Behind a robot's elbow lies a belt drive in a cast aluminium casing. Its open back needs a removable cover, through which a torch conduit enters.

Datum: the forearm's axis, y sideways and z up, on the casing's rear face.

- The face is a rim 13 mm wide and 14 mm deep, free for threads anywhere. Its outline is a taut line round circles (y, z, r): (−28, −14, 88), (0, −44, 60), (76, −48, 36), (110, −4, 36), (110, 44, 36), (0, 50, 60), (−38, 18, 76).
- A flat rubber gasket, 1 mm when squeezed, lies between.
- A plastic bush for the conduit snaps into a 48 H7 bore on the axis. Its flange, 56 mm across, bears on the cover's outside, and its barb needs a seat 10 mm long.
- IP54, in welding dust. The only load is the conduit's drag.
- 300 a year.

The cover is about 262 by 214 mm and must press evenly on a soft gasket, so it should be stiff. At the same time the bush wants 10 mm of length in the middle. I make it a flat plate 8 mm thick with a 64 mm boss that brings the centre to 10 mm.

Milling this from plate would cut away 2 mm over nearly the whole face just to leave the boss. Sand casting in A356 gives boss, curved outline and rounded rim at once, and its pattern is cheap enough for 300 a year. Only the gasket face, the boss face, the 48 H7 bore and the screw holes are machined.

Eight M4 screws stand 6.5 mm inside the outline, in the middle of the 13 mm rim, about 90 mm apart. Each has a 9 mm spot face, 1 mm deep, because the raw cast face is no true seat for a screw head.

The model, in CadQuery:

```python
"""Rear lid. x = 0 is its gasket face, 1 mm behind the casing's rear face, and x points into the casing; y and z are the brief's."""

from math import acos, atan2, cos, degrees, hypot, radians, sin
import cadquery as cq


def polar(r, angle, at):
    return at[0] + r * cos(radians(angle)), at[1] + r * sin(radians(angle))


def arcs_round(circles, inset=0):
    """Start, middle and end of each arc of a taut line, anticlockwise round circles (u, v, r)."""
    circles = [(u, v, r - inset) for u, v, r in circles]
    normals = [
        degrees(atan2(b[1] - a[1], b[0] - a[0]) - acos((a[2] - b[2]) / hypot(b[0] - a[0], b[1] - a[1])))
        for a, b in zip(circles, circles[1:] + circles[:1])
    ]
    arcs = []
    for (u, v, r), before, after in zip(circles, normals[-1:] + normals, normals):
        sweep_by = (after - before) % 360
        arcs.append([polar(r, before + sweep_by * share, (u, v)) for share in (0, 0.5, 1)])
    return arcs


def outline(circles, h, inset=0):
    """The taut line as a closed wire at x = h."""
    first, *others = arcs_round(circles, inset)
    line = cq.Workplane("YZ", origin=(h, 0, 0)).moveTo(*first[0]).threePointArc(*first[1:])
    for start, middle, end in others:
        line = line.lineTo(*start).threePointArc(middle, end)
    return line.close().val()


def spaced(circles, inset, count, start=0):
    """Places at even steps round an outline."""
    line = outline(circles, 0, inset)
    points = [line.positionAt((start + k / count) % 1) for k in range(count)]
    return [(round(p.y, 1), round(p.z, 1)) for p in points]


CLEAR = {4: 4.5}

CASING = [(-28, -14, 88), (0, -44, 60), (76, -48, 36), (110, -4, 36), (110, 44, 36), (0, 50, 60), (-38, 18, 76)]
LID_THICK = 8
LID_SCREWS = spaced(CASING, 6.5, 8, 0.02)

# Drafted plate, 0.04 mm per mm, with a rounded outer rim
plate = cq.Solid.makeLoft([outline(CASING, 0, 0.08), outline(CASING, -LID_THICK, 0.4)], True)
lid = cq.Workplane(obj=plate).faces("<X").edges().fillet(1.5)

# Round boss, 64 across at its tip, with 2 degrees of draft
boss = (
    cq.Workplane("XY")
    .polyline([(1 - LID_THICK, 0), (1 - LID_THICK, 32.175), (-LID_THICK - 4, 32), (-LID_THICK - 4, 0)])
    .close()
    .revolve(360, (0, 0), (1, 0))
)
lid = lid.union(boss).edges(cq.selectors.NearestToPointSelector((-LID_THICK, 0, 0))).fillet(3)

# Boss faced to length, then bored, with a lead-in
lid = lid.cut(cq.Workplane("YZ", origin=(-LID_THICK - 4, 0, 0)).circle(72 / 2).extrude(2))
lid = lid.cut(cq.Workplane("YZ", origin=(-LID_THICK - 3, 0, 0)).circle(48 / 2).extrude(LID_THICK + 4))
lid = lid.faces("<X").edges(cq.selectors.RadiusNthSelector(0)).chamfer(0.5)

# Screw holes with spot faces
screws = cq.Workplane("YZ", origin=(-LID_THICK, 0, 0)).pushPoints(LID_SCREWS)
lid = lid.cut(screws.circle(9 / 2).extrude(1))
lid = lid.cut(
    cq.Workplane("YZ", origin=(-LID_THICK, 0, 0))
    .pushPoints(LID_SCREWS)
    .circle(CLEAR[4] / 2)
    .extrude(LID_THICK + 1)
)

result = lid
```
